An unmanned helicopter of 25 kg stands on two skids, each joined to the frame by two splayed legs. This leg serves front starboard and, turned half round, rear port.

Datum: the point where the leg's axis meets the skid's axis.

- Skid: a horizontal 16 mm round tube running fore and aft, of weldable aluminium.
- Frame rail: a flat, level underside. The leg's axis meets it 417 mm up, 145 mm inboard (to port on the front leg) and 108 mm toward the middle of the skid (aft on the front leg).
- A level 10 mm cross tube joins this leg to its opposite number 339 mm up.
- Load: 203 N upward at the skid in a 3 g landing. Assume the skids slide freely, so the cross tube alone stops the legs from spreading sideways. Fore and aft, the skid ties its two legs together.
- Permanent joints at all three places are acceptable.
- Outdoor use, wet ground. 80 a year.

The worst place is beside the cross tube. There the load stands 145 × 339 / 417 = 118 mm off the leg's axis and bends it by 23.9 N m. The lean fore and aft hardly adds to this, as the skid holds the front and rear feet together and takes that thrust as a pull. A 16 × 2 mm tube has a section modulus of 275 mm³, so it sees 87 MPa. Welded 6061-T6 bears about 110 MPa next to the seam. A 1.5 mm wall would see 105 MPa, too close for a landing on rough days.

Tube sawn to length needs no tooling, and the joints are welded, so the shape is all in the ends, but for one vent. The top is cut level, 23.4° off square, to lie flat under the rail. The foot is coped to 16.1 mm along the skid's direction, which leaves an even seam. The tube starts 4 mm from the skid's axis, so the cope's tips end blunt instead of as slivers that would burn away. Because the leg leans two ways at once, the ends are handed.

The vent is a 3 mm hole through one wall on the inboard side, 30 mm up the leg from the datum, where the bending is slight. Without it the tube, welded all round at foot and top, would be shut, and its heated air would blow through the last of the seam. Once the welds are cold, a drop of epoxy shuts the hole, as water that got in would stand in the foot below it.

The part in OpenSCAD (millimetres):

```openscad
// Leg B. The origin is the datum, but z runs up the leg's own leaning axis; x points aft on the front leg. The port front leg is its mirror image.

$fn = 96;

Y = [0, 1, 0];
Z = [0, 0, 1];
TUBE_D = 16;
LEG_WALL = 2;
TRACK = 440;
FOOT_BASE = 538;
LEG_TOP_X = 75;
LEG_TOP_BASE = 322;
RAIL_Z = 425;
eps = 0.01;

function unit(v) = v / norm(v);

// Stands the children on point, with their z along way.
module at(point, way = Z) {
    w = unit(way);
    translate(point)
        rotate([0, acos(w[2]), atan2(w[1], w[0])])
            children();
}

// A drill from point along way.
module hole(d, depth, way, point) {
    at(point, way) cylinder(d = d, h = depth);
}

// A washer, shim, seal or sleeve, standing on z = 0.
module ring(bore, outside, width) {
    difference() {
        cylinder(d = outside, h = width);
        translate([0, 0, -eps]) cylinder(d = bore, h = width + 2 * eps);
    }
}

LEG_RUN = [LEG_TOP_X - TRACK / 2, (FOOT_BASE - LEG_TOP_BASE) / 2, RAIL_Z - TUBE_D / 2];  // port front leg, foot to top
LEG_WAY = unit(LEG_RUN);
LEG_X = unit(Y - LEG_WAY * LEG_WAY[1]);
LEG_Y = cross(LEG_WAY, LEG_X);
LEG_START = 4;  // the sawn end, from the skid's axis
VENT_D = 3;     // lets out heated air during welding, then shut with epoxy
VENT_UP = 30;

// A direction, as the leg sees it.
function leg_axis(w, hand) = [w * LEG_X, hand * (w * LEG_Y), w * LEG_WAY];

hand = -1;

skid = leg_axis(Y, hand);  // the skid's axis
up = leg_axis(Z, hand);    // the upright

difference() {
    translate([0, 0, LEG_START])
        ring(TUBE_D - 2 * LEG_WALL, TUBE_D, norm(LEG_RUN) + 10);

    // level cut at the top
    hole(4 * TUBE_D, 3 * TUBE_D, up, [0, 0, norm(LEG_RUN)]);

    hole(TUBE_D + 0.1, 40, skid, skid * -20);
    hole(VENT_D, TUBE_D, Y * -hand, [0, hand * TUBE_D, VENT_UP]);  // through the inboard wall only
}
```
